Inner shell of a toy robot's left leg: the visible thigh and shin, round a moving linkage. Datum: hip axis, on the plane where inner and outer shell meet. Places are (back, up).

- Leg lever, 6.4 wide, from the hip to the ankle at (0, -121.2). Above -55 a web widens it backward, up to 18 behind the hip axis. Its inner face lies 15 inboard. Two 2.6 × 20 screws at (0, -15) and (0, -36) enter from inboard, pass the lever and end in the outer shell.
- A link 5.6 wide swings parallel to the lever, from a pivot 16 behind the hip axis. It lies 5 to 8.5 inboard and so passes beside the web.
- Outer shell: 1 mm tongue round its rim; post for a 2.6 × 8 screw at (24, -96), reaching 1.2 past the joint.
- Ankle pin: 3 × 53, centred on the joint; nothing else keeps it in.
- Foot: its top reaches 21.6 inboard and 13.5 above the ankle, and tilts 11.4 degrees.
- The toy's middle plane is 37.5 inboard; the other leg swings beyond it.
- 100,000 a year.

The lever carries the leg's load, so this shell can be a thin cover: ABS, 1.5 mm, moulded and lacquered. The front panel is 2 mm thick because a ribbed strip is sunk 1.1 mm into it.

Two tubes run inward from the skin and end on the lever's inner face. The long screws clamp the lever between them and the outer shell, so the skin follows the lever without play. A third tube takes the shin screw, and its socket fits over the outer post and lines up the halves.

At the ankle the shin straddles the foot. An arch leaves 0.3 mm beside the foot, and beyond it a boss holds a blind hole of 3.07 mm. The hole ends 0.3 mm past the pin, so closing the leg traps the pin without a clip.

The ankle boss is the part's highest point at 30.2 mm, which leaves 7.3 mm to the toy's middle plane. Slides form what the main pull can't reach.

The part in build123d (millimetres):

```python
"""Left leg inner."""

from bisect import bisect
from collections import namedtuple
from functools import cache
from itertools import accumulate
from math import copysign, cos, hypot, pi, radians, sin, sqrt, tan
from build123d import *

FACING = Plane.XZ  # the leg's front panel: (x, z), levels toward the front
SIDEWAYS = Plane.YZ  # the joint between the shells: (y, z), levels toward the robot's left
OUTER, INNER = 1, -1  # limbs are drawn as the left ones
Form = namedtuple("Form", "seam along start end step rows")
STEP = 2.5
WALL = 2
LIMB_WALL = 1.5
SHELL_DRAFT = 2
DRAFT = 1
BOSS_DRAFT = 0.7
BORE_DRAFT = 0.55
LIP, LIP_PLAY = 1, 0.1
SNUG = 0.07
FAR = 45  # a level beyond every skin
PILOT = 2.05
SCREW_HOLE = 2.8
POST = 5.5
WELL = 8.4
WELL_BORE = 5.5
WELL_FLOOR = 1.8
SOCKET = 1.2
LEG_X = 37.5
HIP_Z = 142
ANKLE_Z = 22
STRIDE = 8
LEG = (HIP_Z - ANKLE_Z) / cos(radians(STRIDE))
THIGH = Form(SIDEWAYS, "v", None, None, STEP, (
    (-56, -8.6, 21, 9, 19.2, 3.6), (-44, -9, 22, 9.4, 19.6, 3.6), (-39, -10.2, 23.5, 10.6, 19.8, 3.6), (-31, -11, 24.5, 10.7, 20.8, 3.6), (-20, -10.3, 24, 8.6, 21, 3.6), (-7, -7.2, 22, 3, 21, 3.8)))
SHIN = Form(SIDEWAYS, "v", None, (4, 0.8, 0.75), STEP, (
    (-130, -9.5, 30, 28.6, 28.6, 5), (-118, -13, 30, 28.6, 28.6, 5), (-109, -15.5, 30.5, 28.3, 28.5, 4.6), (-99, -19, 31, 27.8, 28.2, 3.9), (-85, -22.5, 31, 26.2, 27.4, 3.2),
    (-68, -19, 29, 21.5, 25.5, 3), (-53, -14.5, 26, 15, 22.8, 3.1), (-42.5, -12.4, 24.5, 12.2, 21.4, 3.3)))
SHIN_RING = Form(SIDEWAYS, "v", (1.6, 0.94, 0.94), (1.6, 0.94, 0.94), 0.6, ((-82.6, -23.7, 32.3, 27.2, 28.5, 3.2), (-79.2, -23.3, 32, 26.5, 28.2, 3.2)))
PANEL_SIDE = ((-2, -107.5), (-17.5, -107.5), (-26.8, -88.5, 2), (-18.4, -51, 1), (-15.4, -48.6), (-14.6, -45.2, 1), (-2, -45.2))
PANEL_FACE, PANEL_DRAFT = ((-23.4, -112), (23.4, -112), (12, -41), (-12, -41)), 6
STRIP_RECESS, STRIP_DEEP, STRIP_RIBS, STRIP_RIB_X = ((5.2, -82), (15, -82), (11.6, -56), (5.2, -56)), 1.1, 13, (6, 11)
KNEE, KNEE_KNOB, KNEE_HIGH = (7, -50.5), 15, {OUTER: 15, INNER: 24.8}
ANKLE_KNOB, ANKLE_KNOB_HIGH, ANKLE_GAP = 10, 29.9, 21.9
SHIN_HEM = ((-35, -5), (-35, -118), (-11.5, -118), (-6.5, -128, 6), (6, -128, 6), (14, -121.5, 6), (40, -118.5), (40, -5))
SHIN_ARCH = -106.2
LEVER_SCREWS, SHIN_SCREW = ((0, -15, 7), (0, -36, 11)), (24, -96, 12)
LEVER_X = 22.5
LEVER_THICK = 3
LEVER_SPACER = 9.5
ANKLE_SLEEVE = 7
ANKLE_PIN = 3
ANKLE_PIN_LONG = 53


def slant(angle):
    return tan(radians(angle))


def row_at(rows, s):
    """The row at s, on curves that pass through the given rows and never overshoot them."""
    def rate(i):
        i = min(max(i, 0), len(rows) - 2)
        return [(b - a) / (rows[i + 1][0] - rows[i][0]) for a, b in zip(rows[i], rows[i + 1])]

    def slope(i):
        return [2 * p * q / (p + q) if p * q > 0 else 0 for p, q in zip(rate(i - 1), rate(i))]

    k = min(max(bisect([r[0] for r in rows], s) - 1, 0), len(rows) - 2)
    h = rows[k + 1][0] - rows[k][0]
    t = (s - rows[k][0]) / h
    return [(1 + 2 * t) * (1 - t) ** 2 * a + t * (1 - t) ** 2 * h * p + t * t * (3 - 2 * t) * b + t * t * (t - 1) * h * q
            for a, b, p, q in zip(rows[k], rows[k + 1], slope(k), slope(k + 1))]


def evenly(points, count, apart):
    """Points at count even steps along a chain of points."""
    run, picked = [0, *accumulate(map(apart, points, points[1:]))], []
    for i in range(count + 1):
        k = min(bisect(run, s := run[-1] * i / count) - 1, len(points) - 2)
        picked.append([a + (b - a) * (s - run[k]) / (run[k + 1] - run[k]) for a, b in zip(points[k], points[k + 1])])
    return picked


@cache
def stations(form, inset=0):
    """The form's rows at even steps over its surface, with its ends rounded, all lying inset under its skin."""
    first, last = form.rows[0][0], form.rows[-1][0]
    fine = []
    for i in range(401):
        s, low, high, *heights, n = row_at(form.rows, first + (last - first) * (1 - cos(i * pi / 400)) / 2)
        for end, reach in ((form.start, s - first), (form.end, last - s)):
            if end and reach < end[0]:
                fall = 1 - sqrt(max(1 - (1 - reach / end[0]) ** 2, 0))
                pinch = (high - low) / 2 * fall * (1 - end[1])
                low, high, heights = low + pinch, high - pinch, [h * (1 - fall * (1 - end[2])) for h in heights]
        fine.append((s, low, high, *heights, n))
    if inset:
        skin, fine = fine, []
        first, last = first + (inset if form.start else -1), last - (inset if form.end else -1)
        for i in range(201):
            s = first + (last - first) * (1 - cos(i * pi / 200)) / 2
            near = [(r, sqrt(max(inset ** 2 - (r[0] - s) ** 2, 0))) for r in skin if abs(r[0] - s) <= inset + 1e-6]
            if not skin[0][0] + inset - 1e-6 <= s <= skin[-1][0] - inset + 1e-6:
                near.append((skin[0 if s < (first + last) / 2 else -1], inset))
            fine.append((s, max(r[1] + d for r, d in near), *(min(r[k] - d for r, d in near) for k in (2, 3, 4)),
                         min(near, key=lambda e: abs(e[0][0] - s))[0][5]))
        fine = [r for r in fine if r[2] - r[1] > 1.5 and min(r[3:5]) > 0.6]
    apart = lambda a, b: hypot(b[0] - a[0], max(abs(v - u) for u, v in zip(a[1:5], b[1:5])))
    rows = evenly(fine, max(round(sum(map(apart, fine, fine[1:])) / (min(2 * form.step, STEP) if inset else form.step)), 10), apart)
    for _ in range(2):  # cut the corners between rows
        rows = [rows[0], *([u + (v - u) * t for u, v in zip(a, b)] for a, b in zip(rows, rows[1:]) for t in (0.25, 0.75)), rows[-1]]
    return evenly(rows, len(rows) * 3 // 4, apart)


def spot(form, s, across, height):
    """A place along a form, across it and above its seam, as a point of the piece."""
    return form.seam.from_local_coords((s, across, height) if form.along == "u" else (across, s, height))


def arch(form, row, side, tilt):
    """Points along one section of a half form. Its sides lean in and its plane tilts toward the middle, for draft."""
    s, low, high, n = *row[:3], row[5]
    middle, half, height = (low + high) / 2, (high - low) / 2, row[3 if side > 0 else 4]
    lean = min(slant(SHELL_DRAFT) * height, 0.6 * half)
    turns = [k * pi / 200 for k in range(201)]
    rise = [sin(t) ** (2 / n) if 0 < k < 200 else 0 for k, t in enumerate(turns)]
    fine = [(middle + (half - lean * r) * copysign(abs(cos(t)) ** (2 / n), cos(t)), height * r) for t, r in zip(turns, rise)]
    return [spot(form, s - tilt * up, across, side * up) for across, up in evenly(fine, 40, lambda a, b: hypot((a[0] - b[0]) / half, (a[1] - b[1]) / height))]


@cache
def hull(form, side, inset=0):
    """The solid half of a form on one side of its seam, skinned through its stations."""
    first, last = form.rows[0][0], form.rows[-1][0]
    arches = [arch(form, row, side, slant(SHELL_DRAFT) * (2 * row[0] - first - last) / (last - first)) for row in stations(form, inset)]
    skin = Face.make_surface_from_array_of_points(arches, tol=0.02, min_deg=3, max_deg=3)
    edges = skin.edges().sort_by(lambda e: abs(form.seam.to_local_coords(e @ 0.5).Z))
    rails, ends = edges[:2], edges[2:]
    chords = [Edge.make_line(e @ 0, e @ 1) for e in ends]
    return Solid(Shell([skin, Face(Wire([*rails, *chords])), *(Face(Wire([e, c])) for e, c in zip(ends, chords))]))


def outline(corners, inset=0):
    """A face through corners (u, v) or (u, v, radius), inset from them."""
    area = sum(a[0] * b[1] - a[1] * b[0] for a, b in zip(corners, (*corners[1:], corners[0])))
    corners = list(corners)[::1 if area > 0 else -1]
    points, radii = [], []
    for before, here, after in zip((corners[-1], *corners), corners, (*corners[1:], corners[0])):
        a, b = (Vector(*here[:2]) - Vector(*before[:2])).normalized(), (Vector(*after[:2]) - Vector(*here[:2])).normalized()
        points.append(Vector(*here[:2]) + Vector(0, 0, inset).cross(a + b) / (1 + a.dot(b)))
        radii.append(here[2] - copysign(inset, a.cross(b).Z) if len(here) > 2 else 0)
    face = Face(Wire.make_polygon(points))
    for point, radius in zip(points, radii):
        if radius > 0.3:
            face = face.fillet_2d(radius, [face.vertices().sort_by_distance(point)[0]])
    return face if face.normal_at().Z > 0 else -face


def block(seam, shape, start, end, draft=DRAFT):
    """A prism on a face or on corners, full size at level start and narrowing by draft toward level end."""
    face = shape if isinstance(shape, Face) else outline(shape)
    solid = Solid.extrude_taper(face, (0, 0, abs(end - start)), draft) if draft else Solid.extrude(face, (0, 0, abs(end - start)))
    return seam.offset(start).location * (solid if end > start else solid.mirror(Plane.XY))


def peg(seam, at, d, start, end, draft=BOSS_DRAFT):
    """A round boss or hole, d across at level start and widening by draft toward level end."""
    base = Plane(seam.from_local_coords((*at[:2], start)), x_dir=seam.x_dir.rotate(Axis((0, 0, 0), seam.z_dir), 20), z_dir=seam.z_dir * copysign(1, end - start))
    long = abs(end - start)
    return Solid.make_cone(d / 2, d / 2 + long * slant(draft), long, base) if draft else Solid.make_cylinder(d / 2, long, base)


def turned(profile, axis, start, sweep=360):
    """A solid of revolution from corners (radius, along) about an axis, begun in the direction start."""
    face = profile if isinstance(profile, Face) else outline(profile)
    return Solid.revolve(Plane(axis.position, x_dir=start, z_dir=Vector(start).cross(axis.direction)).location * face, sweep, axis)


def knob(seam, side, at, d, high, inset=0):
    """A round boss with a soft edge that rises from the seam."""
    r, top = d / 2 - inset, high - inset
    return turned(((0, 0), (r + top * slant(SHELL_DRAFT), 0), (r, top, 0.32 * d - inset), (0, top + 0.3)), Axis(seam.from_local_coords((*at, 0)), seam.z_dir * side), seam.y_dir)


def fused(solids):
    return solids[0].fuse(*solids[1:]) if len(solids) > 1 else solids[0]


def seam_face(seam, solids):
    """The outline that half bodies have in their seam."""
    return fused([f for s in solids for f in s.faces().filter_by(GeomType.PLANE) if abs(seam.to_local_coords(f.center()).Z) < 1e-3 and abs(f.normal_at().dot(seam.z_dir)) > 0.999])


def lip(seam, side, bodies, wall=WALL):
    """The tongue round a shell's rim that enters the other half."""
    ring = seam_face(seam, bodies(side, wall / 2 + LIP_PLAY / 2)) - seam_face(seam, bodies(side, wall - LIP_PLAY))
    return [Solid.extrude(f, seam.z_dir * -side * LIP) for f in ring.faces()]


def rebate(seam, side, bodies, wall=WALL):
    """The step round a shell's rim that takes the other half's lip."""
    return [Solid.extrude(f, seam.z_dir * side * (LIP + LIP_PLAY)) for f in seam_face(seam, bodies(side, wall / 2 - LIP_PLAY / 2)).faces()]


def posts(seam, side, places, meet, end=FAR):
    """Screw posts that stand from the level meet toward the wall on that side."""
    return [peg(seam, at, POST, meet, side * end) for at in places]


def pilots(seam, side, places, meet):
    """Their pilot holes, each with a lead-in."""
    return [turned(((0, 0), (PILOT / 2 + 0.3, 0), (PILOT / 2, 0.4), (PILOT / 2 - at[2] * slant(BORE_DRAFT), at[2]), (0, at[2])),
                   Axis(seam.from_local_coords((*at[:2], meet)), seam.z_dir * side), seam.y_dir) for at in places]


def wells(seam, side, places, meet, end=FAR, socket=SOCKET):
    """Tubes that sink the screws' heads down to the posts."""
    return [peg(seam, at, WELL, meet - side * socket, side * end) for at in places]


def well_holes(seam, side, places, meet, socket=SOCKET):
    """In each well: the socket for the post, the hole through the floor and the bore for the head."""
    mouth = [(0, -socket), (POST / 2 + 0.3, -socket), (POST / 2 + 0.08, 0), (SCREW_HOLE / 2, 0)] if socket else [(0, 0), (SCREW_HOLE / 2, 0)]
    bore = [(SCREW_HOLE / 2, WELL_FLOOR), (WELL_BORE / 2, WELL_FLOOR), (WELL_BORE / 2 + FAR * slant(BOSS_DRAFT), WELL_FLOOR + FAR), (0, WELL_FLOOR + FAR)]
    return [turned(mouth + bore, Axis(seam.from_local_coords((*at[:2], meet)), seam.z_dir * side), seam.y_dir) for at in places]


@cache
def leg_bodies(side, inset=0):
    """Thigh, shin, the raised panel on its front, and the knee's boss. The panel has the full wall, for its sunk strips."""
    panel = block(SIDEWAYS, outline(PANEL_SIDE, inset * WALL / LIMB_WALL), 0, side * 25, SHELL_DRAFT) & block(FACING, outline(PANEL_FACE, inset), 0, 30, PANEL_DRAFT)
    return [hull(THIGH, side, inset), hull(SHIN, side, inset), panel.solid(), knob(SIDEWAYS, side, KNEE, KNEE_KNOB, KNEE_HIGH[side], inset)]


def panel_y(z):
    (y0, z0, *_), (y1, z1, *_) = PANEL_SIDE[2:4]
    return y0 + (y1 - y0) * (z - z0) / (z1 - z0)


def strip_recess(side, deeper=0, start=FAR):
    """The sunk field of a ribbed strip."""
    floor = block(SIDEWAYS, [(panel_y(z) + off, z) for off, z in ((STRIP_DEEP + deeper, -95), (STRIP_DEEP + deeper, -45), (-start, -45), (-start, -95))], -25, 25, 0)
    return floor & block(FACING, outline([(side * x, z) for x, z in STRIP_RECESS], (22 - start) * slant(SHELL_DRAFT)), start, 14, SHELL_DRAFT)


def strip_ribs(side):
    low, high = STRIP_RECESS[0][1] + 1.7, STRIP_RECESS[2][1] - 1.5
    places = [low + (high - low) * k / (STRIP_RIBS - 1) for k in range(STRIP_RIBS)]
    a, b = STRIP_RIB_X
    return [turned(((0, a), (0.5, a + 0.2), (0.85, a + 1.2), (0.85, b - 1.2), (0.5, b - 0.2), (0, b)), Axis((0, panel_y(z) + STRIP_DEEP + 0.15, z), (side, 0, 0)), (0, 1, 0)) for z in places]


def shin_hem(side):
    return block(SIDEWAYS, SHIN_HEM, -side * 2, side * 32)


def shin_arch(side):
    """Room for the foot's barrel between the shin's cheeks."""
    return block(SIDEWAYS, ((-30, -135), (2, -135), (2, SHIN_ARCH - 0.3), (-30, SHIN_ARCH - 0.3)), -side * 2, side * ANKLE_GAP, DRAFT)


def leg_shell(side):
    """The outer shell has the posts and the lip; the lever is clamped between two of them and the inner shell's wells."""
    ankle, lever = (0, -LEG), LEVER_X - LEG_X
    spacer = lever + LEVER_THICK + LEVER_SPACER
    with BuildPart() as room:
        for body in leg_bodies(side, LIMB_WALL):
            add(body)
        if side == OUTER:
            add(posts(SIDEWAYS, side, (*LEVER_SCREWS, SHIN_SCREW), 0), mode=Mode.SUBTRACT)
        else:
            add(rebate(SIDEWAYS, side, leg_bodies, LIMB_WALL))
            add(wells(SIDEWAYS, side, LEVER_SCREWS, lever, socket=0) + wells(SIDEWAYS, side, [SHIN_SCREW], -SOCKET), mode=Mode.SUBTRACT)
        add(peg(SIDEWAYS, ankle, ANKLE_SLEEVE, side * ANKLE_GAP, side * FAR), mode=Mode.SUBTRACT)
    with BuildPart() as part:
        for body in leg_bodies(side):
            add(body)
        add([hull(SHIN_RING, side), knob(SIDEWAYS, side, ankle, ANKLE_KNOB, ANKLE_KNOB_HIGH)])
        add(room, mode=Mode.SUBTRACT)
        if side == OUTER:
            add(lip(SIDEWAYS, side, leg_bodies, LIMB_WALL))
        add(shin_hem(side), mode=Mode.INTERSECT)
        add(shin_arch(side), mode=Mode.SUBTRACT)
        add(strip_recess(side), mode=Mode.SUBTRACT)
        add(strip_ribs(side))
        add(peg(SIDEWAYS, ankle, ANKLE_PIN + SNUG, side * (ANKLE_PIN_LONG / 2 + 0.3), 0, 0), mode=Mode.SUBTRACT)
        if side == OUTER:
            add([peg(SIDEWAYS, at, POST, 0, spacer, -BOSS_DRAFT) for at in LEVER_SCREWS] + posts(SIDEWAYS, side, [SHIN_SCREW], -SOCKET, end=0))
            add(pilots(SIDEWAYS, side, LEVER_SCREWS, spacer) + pilots(SIDEWAYS, side, [SHIN_SCREW], -SOCKET), mode=Mode.SUBTRACT)
        else:
            add(well_holes(SIDEWAYS, side, LEVER_SCREWS, lever, socket=0) + well_holes(SIDEWAYS, side, [SHIN_SCREW], -SOCKET), mode=Mode.SUBTRACT)
    return part.part


@cache
def make_left_leg_inner():
    return leg_shell(INNER)


result = make_left_leg_inner()
```
